- Stands on the iron base of a probe card tester, one at each side. It supports the rear of the heavy hinged head, holds it down during probing, and carries its hinge.
- Datum: x outward and y rearward from the probing centre, z up from the base's pad.
- Foot: on a ground shim of 2.6 mm. The pad spans x 380 to 456 and y up to 696.
- Head: rests at z 526, from y 380 to 460.
- Lock: a 20 mm bolt slides along x at y 415, z 471, pushed by an air cylinder on the outer face at x 448. The head's lug ends at x 386. Probing pulls the bolt up with 2.25 kN.
- Hinge block: on z 526, y 465 to 721. It pulls up with about 1.7 kN as the head starts to lift.
- Stretch must stay within a few micrometres.
- Room: x from 387, y 320 to 735.
- 40 a year.

One piece carries both lock and hinge, so their distance doesn't depend on how two columns are set up. It is cut from 60 mm S355 plate, 320 mm deep above its foot.

The lock pulls on the front leg, 70 × 60 mm. Over 416 mm it stretches by 2,250 × 416 / (210,000 × 4,200) = 1.1 µm.

- A window of 180 × 416 mm takes out 35 kg. Its floor also gives access to two of the M16 foot screws.
- The third screw sits in a toe that reaches 42 mm forward. The bolt's pull at y 415 then falls between screws at 358 and 500; without the toe it would pry the foot up at the front.
- An 80 mm bar across the top takes the hinge block's screws and dowels.
- The bolt's bore is reamed through the full 60 mm as its guide. Both faces have the cylinder's threads and a chamfer, so one pillar serves left and right.

Foot and top are ground, and nickel protects the steel.

CAD program (build123d, mm):

```python
"""Rear pillar, dimensioned in the machine's coordinates: x and y from the probing centre, z from the floor, with the base's pad at 474.
The solid's own origin lies on the pad, at x 418 and y 380."""

import math
from functools import cache
from typing import NamedTuple
from build123d import *

UP = (0, 0, 1)
DOWN = (0, 0, -1)
RIGHT = (1, 0, 0)
BACK = (0, 1, 0)
SIDES = (-1, 1)
CUT = Mode.SUBTRACT
T = 2
PITCH = {2.5: 0.45, 3: 0.5, 4: 0.7, 5: 0.8, 6: 1, 8: 1.25, 10: 1.5, 12: 1.75, 16: 2, 30: 3.5}
CLEARANCE = {2.5: 2.9, 3: 3.4, 4: 4.5, 5: 5.5, 6: 6.6, 8: 9, 10: 11, 12: 13.5, 16: 17.5}
CAP_HEAD = {2.5: (4.5, 2), 3: (5.5, 2.5), 4: (7, 3), 5: (8.5, 4), 6: (10, 5), 8: (13, 6), 10: (16, 8), 12: (18, 10), 16: (24, 14)}  # across, key
CAP = "ISO4762"
DOWEL_D, DOWEL_L, LEAD_IN = 8, 24, 0.8


def pm(half, centre=0):
    """Two places, half to each side of centre."""
    return centre - half, centre + half


def inset(span, by=2 * T):
    """A span drawn in at both ends."""
    return span[0] + by, span[1] - by


def rect(us, vs, radius=0):
    return [(us[0], vs[0], radius), (us[1], vs[0], radius), (us[1], vs[1], radius), (us[0], vs[1], radius)]


def grid(xs, ys, zs):
    xs, ys, zs = (v if isinstance(v, tuple) else (v,) for v in (xs, ys, zs))
    return [(x, y, z) for x in xs for y in ys for z in zs]


def diagonal(xs, ys, z):
    return [(x, y, z) for x, y in zip(xs, ys)]


def seat(at, out, along=None):
    """A place whose z axis points out of a face."""
    return Location(Plane(origin=at, x_dir=along, z_dir=out))


def way_of(place, local=UP):
    return (place * Pos(local)).position - place.position


class Screws(NamedTuple):
    """Like screws of one joint. grip is what they pass before the thread; seats are where their heads bear."""
    m: float
    length: float
    grip: float
    seats: list
    kind: str

    @property
    def size(self):
        return f"{self.kind} M{self.m}x{self.length}"

    def on(self, *places):
        return self._replace(seats=[place * at for place in places for at in self.seats])

    def also(self, out, points):
        return self._replace(seats=self.seats + [seat(p, out) for p in points])


def screws(m, length, grip, out, points, kind=CAP):
    return Screws(m, length, grip, [seat(p, out) for p in points], kind)


BASE_TOP = 470
PAD_Z = BASE_TOP + 4
SPACER_T = 2.6
HEAD_Z = 1000
COLUMN_X, COLUMN_W, COLUMN_Y, PILLAR_Y = 418, 60, -415, (380, 700)
COLUMN_IN, COLUMN_OUT = pm(COLUMN_W / 2, COLUMN_X)
COLUMN_Z = PAD_Z + SPACER_T
PILLAR_TOE = 42
LOCK_Z = 945
LOCK_D = 20
LOCK_Y = (COLUMN_Y, -COLUMN_Y)  # even about the probing centre: the head stays level under load, and its hinge takes none
LOCKS = [seat((s * COLUMN_OUT, y, LOCK_Z), (-s, 0, 0), UP) for y in LOCK_Y for s in SIDES]
COLUMN_DOWELS, HINGE_DOWELS = grid(pm(COLUMN_X), pm(30, COLUMN_Y) + inset(PILLAR_Y, 35), PAD_Z), grid(pm(COLUMN_X), (595, 655), HEAD_Z)
COLUMN_SCREWS = screws(16, 55, 30, UP, grid(pm(COLUMN_X), (*pm(65, COLUMN_Y), 358, 500, 580), PAD_Z + 30))
HINGE_BLOCK_SCREWS = screws(12, 60, 42, UP, grid(pm(COLUMN_X), (568, 682), HEAD_Z + 42))
LOCK_FACE = screws(6, 70, 57, DOWN, diagonal(pm(25), pm(25), -57))


def datum(x, y, z):
    """A piece dimensioned in the machine's coordinates, with its own origin at this point."""
    return Locations((-x, -y, -z))


def outline(points):
    """A face inside the corners (u, v) or (u, v, radius)."""
    runs = []
    for before, here, after in zip(points[-1:] + points[:-1], points, points[1:] + points[:1]):
        corner, radius = Vector(here[:2]), here[2] if len(here) > 2 else 0
        a, b = (Vector(before[:2]) - corner).normalized(), (Vector(after[:2]) - corner).normalized()
        half = math.radians(a.get_angle(b)) / 2
        leg = radius / math.tan(half)
        runs.append([corner + a * leg, corner + (a + b).normalized() * (radius / math.sin(half) - radius), corner + b * leg] if radius else [corner])
    edges = []
    for run, following in zip(runs, runs[1:] + runs[:1]):
        if len(run) == 3:
            edges.append(Edge.make_three_point_arc(*run))
        if (run[-1] - following[0]).length > 1e-6:
            edges.append(Edge.make_line(run[-1], following[0]))
    return Face(Wire(edges))


def prism(axis, span, points, mode=Mode.ADD):
    """Extrudes an outline over a span of an axis. Its corners are (y, z) for X, (x, z) for Y and (x, y) for Z."""
    plane, way = {"X": (Plane.YZ, RIGHT), "Y": (Plane.XZ, BACK), "Z": (Plane.XY, UP)}[axis]
    sketch = Pos(Vector(way) * min(span)) * (plane * outline(points))
    add(Solid.extrude(sketch, Vector(way) * abs(span[1] - span[0])), mode=mode)


def bosses(points, way, d, length, mode=Mode.ADD):
    add([Solid.make_cylinder(d / 2, length, Plane(origin=p, z_dir=way)) for p in points], mode=mode)


def holes(points, way, d, depth):
    bosses(points, way, d, depth, CUT)


def lead_ins(points, way, d):
    """Chamfers at the mouths of bores that run this way into the metal."""
    add([Solid.make_cone(d / 2 + LEAD_IN, d / 2 - LEAD_IN, 2 * LEAD_IN, Plane(origin=p, z_dir=way)) for p in points], mode=CUT)


def along_screws(joint, d, start, end):
    add([at * Pos(0, 0, -end) * Solid.make_cylinder(d / 2, end - start) for at in joint.seats], mode=CUT)


def clear(*joints, sink=0):
    """Clearance holes, counterbored over the heads if sink is given."""
    for joint in joints:
        along_screws(joint, CLEARANCE[joint.m], 0, joint.grip)
        if sink:
            along_screws(joint, CAP_HEAD[joint.m][0] + 1, -sink, 0)


def tap(*joints):
    """Threads that go two pitches past each screw, and the core drill three more."""
    for joint in joints:
        pitch = PITCH[joint.m]
        along_screws(joint, joint.m, joint.grip, joint.length + 2 * pitch)
        along_screws(joint, round(joint.m - pitch, 1), joint.grip, joint.length + 5 * pitch)


def dowel_holes(points):
    holes([Vector(p) - (0, 0, DOWEL_L / 2 + 2) for p in points], UP, DOWEL_D, DOWEL_L + 4)


def lock_seats(*places):
    """The reamed guide of a lock bolt, and the threads for its cylinder."""
    for at in places:
        holes([at.position], way_of(at), LOCK_D, COLUMN_W)
        lead_ins([at.position], way_of(at), LOCK_D)
    tap(LOCK_FACE.on(*places))


@cache
def make_rear_pillar():
    front, rear = PILLAR_Y
    with BuildPart() as p, datum(COLUMN_X, front, PAD_Z):
        prism("X", (COLUMN_IN, COLUMN_OUT), [(front - PILLAR_TOE, COLUMN_Z), (rear, COLUMN_Z), (rear, HEAD_Z), (front, HEAD_Z), (front, PAD_Z + 30, 6), (front - PILLAR_TOE, PAD_Z + 30)])
        prism("X", (COLUMN_IN, COLUMN_OUT), rect(inset(PILLAR_Y, 70), (PAD_Z + 30, HEAD_Z - 80), 20), CUT)
        lock_seats(Pos(2 * COLUMN_X, 0, 0) * LOCKS[2], LOCKS[3])  # on both faces, so that it serves left and right
        clear(COLUMN_SCREWS)
        tap(HINGE_BLOCK_SCREWS)
        dowel_holes(COLUMN_DOWELS + HINGE_DOWELS)
    return p.part


result = make_rear_pillar()
```
